Carries a breaker's closing release; the same piece, turned over about z 271, carries the tripping release; 3,000 a year. x from the breaker's middle, y back, z up.
- Bolts to a plate at x 42: M5 at (y 62, z 261) and (84, 305), screwed from the plate's far side.
- Shafts from x 42.2 to 130.2: 16 mm at (60, 321), turning; 10 mm at (96, 274). A clip sits on the first at x 125.2 to 126.5. A chain runs at x 132.5, and a drive pawl at x 117.4 to 129.4 sweeps a radius of 60 round (85, 395).
- Facing front at y 42: solenoid M12×1 at (x 105, z 281), 10 mm button bush at (71, 271), 4 mm spring pin at (86, 274), M3 peg at (117, 295).
- Tripping only, with all places given as the piece lies for closing: a pawl at x 117 loads the 10 mm shaft with 2.2 kN, downward; a bar at y 100 to 110, z 238 to 258, can support the bracket. M6 pawl stop at (y 117, z 282), outer side. An arm at x 101 to 132 sweeps a radius of 67 round (136, 366).

Both shafts need a bearing at each end and the solenoid needs a front face, which makes a U: 3 mm S235, laser cut, bent twice, zinc plated. The legs lie at x 42 to 45 and 127 to 130, so they hold the shafts' ends, leave the clip inside and clear the chain. The shaft holes are reamed to 16 and 10. Above z 294 the outer leg is narrower than the inner one, whose outline would run 3 mm into the arm's sweep; so it clears the arm by 5 mm. The drive pawl passes it by 3.

The pawl sits near the outer leg, which takes (117 - 43.5) / 85 = 86 % of 2.2 kN, or 1.9 kN. On a 10 mm pin in 3 mm sheet that is 63 MPa. Two M5 bolts on the other leg would leave this load hanging from one side, so both legs have a step at y 100, z 258 that bears on the bar.

The inner leg has holes for press-in nuts, so the bolts need no spanner between the legs. One bracket has the holes for both duties; the closing side leaves peg and pawl stop empty.

CAD program (CadQuery, mm):

```python
"""Release bracket, as it lies for closing. The places of the pawl and its linkage are those of the tripping side, turned over about z 271."""

import math
import cadquery as cq


def polar(centre, radius, angle):
    return (centre[0] + radius * math.cos(math.radians(angle)), centre[1] + radius * math.sin(math.radians(angle)))


def heading(a, b):
    return math.degrees(math.atan2(b[1] - a[1], b[0] - a[0])) % 360


def reach(pivot, arm, other, link, side):
    """The angle of an arm whose end lies the length of a link from another point."""
    far = math.dist(pivot, other)
    return (heading(pivot, other) + side * math.degrees(math.acos((arm**2 + far**2 - link**2) / (2 * arm * far)))) % 360


def turned(point, centre, angle):
    return polar(centre, math.dist(centre, point), heading(centre, point) + angle)


SHEET = 3
CLEAR = {3: 3.4, 4: 4.5, 5: 5.5, 6: 6.6, 8: 9, 10: 11, 12: 13.5, 16: 17.5}
PRESS_NUT = (8.7, 2, 6.4, 0.9)  # M5: body across and high, shank across and long
PLATE_T = 4
MIDDLE_PLATE_X = 40
MIDDLE_FACE = MIDDLE_PLATE_X + PLATE_T / 2
BUTTON_X = 71
BUTTON_Z = 271
POLE_Y = 316
GAP, WIPE = 10, 3.5
PIN_D = 10
ROLLER_R = 13
ROCKER = (226, 86)
MAIN = (136, 176)
ROCKER_ARM = POLE_Y - ROCKER[0]
ROCKER_TILT = math.degrees(math.asin((GAP + WIPE) / 2 / ROCKER_ARM))
ROCKER_PIN = polar(ROCKER, ROCKER_ARM, 180 - ROCKER_TILT)
CRANK_R, POLE_LINK = 34, 63.5
CRANK_OPEN = reach(MAIN, CRANK_R, ROCKER_PIN, POLE_LINK, -1)
MAIN_SWING = reach(MAIN, CRANK_R, polar(ROCKER, ROCKER_ARM, 180 + ROCKER_TILT), POLE_LINK, -1) - CRANK_OPEN
PAWL_X = -117
ARM_R = 56
LATCH_OPEN = 134
LATCH_PIN = polar(MAIN, ARM_R, LATCH_OPEN)
HALF_SHAFT = (60, 321)
HALF_D = 16
OVERLIFT = 1
RELEASE_OUT, RELEASE_WEB, RELEASE_ZS, RELEASE_PIN = 130, 42, (251, 300), (96, 274)
RELEASE_BOLTS, RELEASE_BACK, RELEASE_STEP = [(62, 261), (84, 305)], 125, (100, 258)
SOLENOID = (105, 281)
PADDLE_SPRING_X = 86
SPRING_GUIDE_D = 4
BUSH_SEAT = 10
PAWL = (RELEASE_PIN[0], 2 * BUTTON_Z - RELEASE_PIN[1])
PAWL_SLOPE = 4
PAWL_SPRING_Z = 247
PAWL_STOP_D = 6
PAWL_BUFFER = (PAWL_STOP_D, 14, 14)  # the pawl sinks 1 into it, and the half-shaft is home before the pawl comes back
LATCHED_ROLLER = turned(LATCH_PIN, MAIN, MAIN_SWING)
PAWL_FORCE = heading(LATCHED_ROLLER, PAWL) + PAWL_SLOPE  # the roller's thrust passes the pivot, and throws the pawl out
PAWL_FACE = [polar(polar(LATCHED_ROLLER, ROLLER_R + OVERLIFT, PAWL_FORCE), d, PAWL_FORCE - 90) for d in (-4.5, 3.5)]
PAWL_SWING = heading(PAWL, PAWL_FACE[1]) - reach(PAWL, math.dist(PAWL, PAWL_FACE[1]), MAIN, ARM_R + ROLLER_R, -1)
PAWL_STOP = turned((PAWL[0] + 12 + PAWL_BUFFER[1] / 2, PAWL[1] - 12), PAWL, PAWL_SWING)


def flange(x, corners):
    """A sheet in the (y, z) plane at x, through corners of (y, z, corner radius)."""
    body = cq.Workplane("YZ", origin=(x, 0, 0)).polyline([(y, z) for y, z, _ in corners]).close().extrude(SHEET)
    for y, z, radius in corners:
        if radius:
            body = body.edges(cq.selectors.NearestToPointSelector((x + SHEET / 2, y, z))).fillet(radius)
    return body


def each(centres, diameter):
    return [(centre, diameter) for centre in centres]


low, high = RELEASE_ZS
bend = RELEASE_WEB + 2 * SHEET
step = [(RELEASE_STEP[0], low, 1), (*RELEASE_STEP, 0), (RELEASE_BACK, RELEASE_STEP[1], 6)]  # for the latch bar
stop = (PAWL_STOP[0], 2 * BUTTON_Z - PAWL_STOP[1])
pegs = [((-PAWL_X, 2 * BUTTON_Z - PAWL_SPRING_Z), 3), ((PADDLE_SPRING_X, RELEASE_PIN[1]), CLEAR[SPRING_GUIDE_D])]

# the web and its two bends
width, depth = RELEASE_OUT - MIDDLE_FACE, bend + 1 - RELEASE_WEB
inside = (
    cq.Workplane("XY", origin=(MIDDLE_FACE + SHEET, RELEASE_WEB + SHEET, low))
    .box(width - 2 * SHEET, depth - SHEET, high - low, centered=False)
    .edges("|Z and <Y")
    .fillet(SHEET)
)
bracket = (
    cq.Workplane("XY", origin=(MIDDLE_FACE, RELEASE_WEB, low))
    .box(width, depth, high - low, centered=False)
    .edges("|Z and <Y")
    .fillet(2 * SHEET)
    .cut(inside)
)

# the flanges
for x, neck, holes in (
    (MIDDLE_FACE, [], each(RELEASE_BOLTS, PRESS_NUT[2])),
    (RELEASE_OUT - SHEET, [(82, high, 10)], [(stop, PAWL_STOP_D)]),
):
    top = HALF_SHAFT[1] + 14
    bracket = bracket.union(
        flange(x, [(bend, low, 0), *step, (RELEASE_BACK, high - 6, 6), *neck, (72, top, 8), (bend, top, 6)])
    )
    for centre, diameter in [(HALF_SHAFT, HALF_D), (RELEASE_PIN, PIN_D)] + holes:
        bracket = bracket.cut(
            cq.Workplane("YZ", origin=(x, 0, 0)).moveTo(*centre).circle(diameter / 2).extrude(SHEET)
        )

# the holes in the web
for centre, diameter in [((BUTTON_X, BUTTON_Z), BUSH_SEAT), (SOLENOID, 12)] + pegs:
    bracket = bracket.cut(
        cq.Workplane("XZ", origin=(0, RELEASE_WEB + SHEET, 0)).moveTo(*centre).circle(diameter / 2).extrude(SHEET)
    )

result = bracket
```
